We need the piece that stops a robot's inner shaft from turning on its turret, against 68 N m at peak. Take your underside's centre as the datum, z up.

Below you is a spring disc on a 57 mm circle. M5 x 10 screws come up into you at 0, 120 and 240°, through 2.3 mm of disc and washers. At 60, 180 and 300° other screws, heads 8.5 across and 5 high, stand up from your underside and are tightened from above.

A saddle, 42 wide, bolts on with two M6 at x = ±15, z = 47.9. Its back lies in the plane y = 3.7, and it comes from the -y side. The shaft's end is at z = 58.4; with the saddle off, a belt 2.4 thick must slip between you and it.

Wires come up the axis in a 5 mm bundle and leave toward -y. A clip holds the bundle's middle 3.7 above its base, with an M4 screw 10.5 aside, at z = 21. All this sits in a 74 mm bore that turns with it, in air. 150 a year.

Wires and saddle both want the same side, so the post is a round body with that half cut away. The flat lies at y = 3.7. A clip on it holds the cable exactly on the axis, where turning twists it but doesn't swing it about.

The body is 45 mm across, which leaves 0.5 mm beside the 11 mm holes that clear the disc's screw heads, so a key gets straight down to them. The flange is 71 mm across and 8 thick, and takes 7.7 mm of each M5 screw. An 18 mm bore runs up to z = 15, past the start of the cut-away at 9, and lets the wires out sideways.

The post is 54 mm high, so the belt has a gap of 4.4 mm. Across M6 threads 30 mm apart, 68 N m makes 2.3 kN a screw, which an M6 bears.

It is turned from 6061 bar, as most of it is round. The flat is then milled, the holes are drilled and tapped, and it is anodised.

The model, in FreeCAD:

```python
"""Shaft anchor. Keeps the inner shaft from turning on the turret. Its flat face carries the saddle, and lets the wires reach the axis."""

import math
import FreeCAD as App
import Part
from FreeCAD import Vector

PITCH = {2.5: 0.45, 3: 0.5, 4: 0.7, 5: 0.8, 6: 1, 8: 1.25, 10: 1.5}
EDGE = 0.4
TURN_REDUCER_OUT, TURN_REDUCER_OUT_PCD = 21, 57  # hollow strain wave unit, size 25
DECK_Z = 130
DRUM_Z = DECK_Z + TURN_REDUCER_OUT
DRUM_FOOT_T = 22
ANCHOR_FOOT_Z = DRUM_Z + DRUM_FOOT_T
ANCHOR_FOOT_T = 13
INNER_COUPLING_PCD = TURN_REDUCER_OUT_PCD
INNER_COUPLING_Z = ANCHOR_FOOT_Z + ANCHOR_FOOT_T  # the face on which it stands
DISC_T = 0.3
DISC_WASHER = (10, 5.3, 1)
DISC_PACK = DISC_T + 2 * DISC_WASHER[2]
COUPLING_RING_T = 10
COUPLING_RING_W = 14
HEAD_ROOM = 11
COUPLING_H = COUPLING_RING_T + 2 * DISC_PACK
TO_RING_ABOVE = 60
TO_SHAFT = 0
ANCHOR_Z = INNER_COUPLING_Z + COUPLING_H
ANCHOR_D, ANCHOR_H, ANCHOR_FLANGE, ANCHOR_FLANGE_T, ANCHOR_WIRE_BORE = 45, 54, INNER_COUPLING_PCD + COUPLING_RING_W, 8, 18
ANCHOR_STEP, ANCHOR_BORE_TOP, ANCHOR_CLIP_Z = 9, 15, 21
SADDLE_SCREW_X = 15
SADDLE_SCREW_Z = 248.5
CLIP_D = 5
CLIP_T = 1.2
CLIP_SCREW = 10.5
CLIP_AXIS = CLIP_D / 2 + CLIP_T
UP = Vector(0, 0, 1)
BACK = Vector(0, 1, 0)


def polar(r, angle):
    return Vector(r * math.cos(math.radians(angle)), r * math.sin(math.radians(angle)), 0)


def circle_of(pcd, count, start=0):
    return [polar(pcd / 2, start + 360 * k / count) for k in range(count)]


def trio(pcd, start):
    return circle_of(pcd, 3, start)


def saddle_pair(y, z):
    return [Vector(-SADDLE_SCREW_X, y, z), Vector(SADDLE_SCREW_X, y, z)]


def section(*corners):
    """The half section of a turned piece, from corners (diameter, z) or (diameter, z, chamfer)."""
    places = [Vector(d / 2, 0, z) for d, z, *_ in corners]
    points = []
    for i, (d, z, *broken) in enumerate(corners):
        here = places[i]
        if broken:
            for other in (places[i - 1], places[(i + 1) % len(places)]):
                along = other - here
                points.append(here + along * (broken[0] / along.Length))
        else:
            points.append(here)
    return Part.Face(Part.makePolygon(points + points[:1]))


def drill(shape, points, direction, d, depth):
    return shape.cut([Part.makeCylinder(d / 2, depth, point, direction) for point in points])


def tap(shape, points, direction, m, depth):
    """A blind thread, and its core hole two pitches deeper."""
    shape = drill(shape, points, direction, m, depth)
    return drill(shape, points, direction, m - PITCH[m], depth + 2 * PITCH[m])


anchor = section((ANCHOR_WIRE_BORE, 0, 1), (ANCHOR_FLANGE, 0, EDGE), (ANCHOR_FLANGE, ANCHOR_FLANGE_T, EDGE),
                 (ANCHOR_D, ANCHOR_FLANGE_T), (ANCHOR_D, ANCHOR_H, EDGE), (0, ANCHOR_H), (0, ANCHOR_BORE_TOP),
                 (ANCHOR_WIRE_BORE, ANCHOR_BORE_TOP)).revolve(Vector(0, 0, 0), UP, 360)
anchor = anchor.cut(Part.makeBox(ANCHOR_D, ANCHOR_D, ANCHOR_H, Vector(-ANCHOR_D / 2, CLIP_AXIS - ANCHOR_D, ANCHOR_STEP)))
anchor = drill(anchor, saddle_pair(CLIP_AXIS, SADDLE_SCREW_Z - ANCHOR_Z), BACK, 6, ANCHOR_D / 2)
anchor = tap(anchor, [Vector(CLIP_SCREW, CLIP_AXIS, ANCHOR_CLIP_Z)], BACK, 4, 9)
anchor = drill(anchor, trio(INNER_COUPLING_PCD, TO_SHAFT), UP, 5, ANCHOR_FLANGE_T)
anchor = drill(anchor, trio(INNER_COUPLING_PCD, TO_RING_ABOVE), UP, HEAD_ROOM, ANCHOR_FLANGE_T)

result = anchor.removeSplitter()
Part.show(result)
```
